A flat-lidded air duct in a window cleaning robot runs at 2,750 Pa below the air round it, and its joint must not leak. The lid is screwed down once and may be opened for repair.

The duct's inner edge, in mm from its centre: from (-39.5, 13.9) an arc through (-36.8, 0) to (-53.2, -30.8), then straight lines by (-51, -33), (-41, -33) and (-24, -19.5) to (39.5, -13.9). The other half is the same, turned by 180°.

- The wall round that edge is 1.8 thick and flat on top.
- The lid has a groove over it, 1 deep, from 1.2 inside the edge to 2.5 outside. The lid rests on screw bosses that are level with the wall.
- Along each arc the wall parts the duct from a gear pocket, which opens up into the lid. The groove has no outer side there, and the teeth of a cleaning disc's worm wheel turn 2.9 outside the duct's edge.
- Wall and lid are moulded plastic, so their faces may be slightly uneven.
- Damp air with glass cleaner; 100,000 robots a year, one seal each.

Plastic faces are never quite flat, and the lid's screws shouldn't have to bend them together. A soft seal is therefore right, and closed-cell foam lets neither air nor water through its body. I take it 1.5 mm thick. The groove squeezes it to 1 mm, a third, so it still seals where the joint gapes a little.

The ring runs from 1 mm inside the duct's edge to 2.2 mm outside. That covers the whole 1.8 mm wall with some to spare on both sides, so it may be laid slightly off. It leaves 0.2 to 0.3 mm free at the groove's sides. Along the arcs, where the groove has no outer side, it hangs 0.4 mm over the wall into the gear pocket, 0.7 mm from the turning teeth. Its outer edge may therefore be cut up to 0.4 mm short there, but not wide.

It is die-cut in one piece from self-adhesive sheet, so there is no butt joint to leak. Stuck in the groove, it stays with the lid when that is lifted. The adhesive is on the model's upper face, as the outline turned over doesn't fit the groove.

The model, in build123d:

```python
"""Duct gasket."""

import math
from build123d import *

HALF = 74                       # centre to each disc axis
RIB = 1.8
DRAFT = 0.75
POCKET_R = 35.4
DUCT_FROM, DUCT_TO = 22, -56            # the duct meets a gear pocket between these angles
DUCT_SIDE = [(-51, -33), (-41, -33), (-24, -19.5)]      # its bay under the pressure sensor
GASKET_T = 1.5
GASKET_IN = 1
GASKET_OUT = 2.2


def polar(r, angle):
    return r * math.cos(math.radians(angle)), r * math.sin(math.radians(angle))


def rise(sketch, root, tip, mode=Mode.ADD, taper=DRAFT):
    """Extrudes a plan from the height root to the height tip; it narrows toward the tip by the draft."""
    way = (0, 0, 1 if tip > root else -1)
    for face in sketch.faces():
        with BuildPart() as prism:
            extrude(Pos(0, 0, root) * face, amount=abs(tip - root), dir=way)
            if taper:
                draft(prism.faces() - prism.faces().filter_by(Axis.Z), Plane((0, 0, root), z_dir=way), taper)
        add(prism.part, mode=mode)


def duct_plan(grow=0):
    """The suction duct: a slanted band from the wall of one gear pocket, under the fan, to the wall of the other."""
    start, middle, end = [Vector(*polar(POCKET_R + RIB, angle)) - Vector(HALF, 0) for angle in (DUCT_FROM, 0, DUCT_TO)]
    with BuildSketch() as sketch:
        with BuildLine():
            for s in (1, -1):
                ThreePointArc(start * s, middle * s, end * s)
                Polyline(end * s, *[Vector(*corner) * s for corner in DUCT_SIDE], start * -s)
        make_face()
        if grow:
            offset(amount=grow)
    return sketch.sketch


def gasket_plan():
    return duct_plan(GASKET_OUT) - duct_plan(-GASKET_IN)


with BuildPart() as gasket:
    rise(gasket_plan(), 0, GASKET_T, taper=0)

result = gasket.part
```
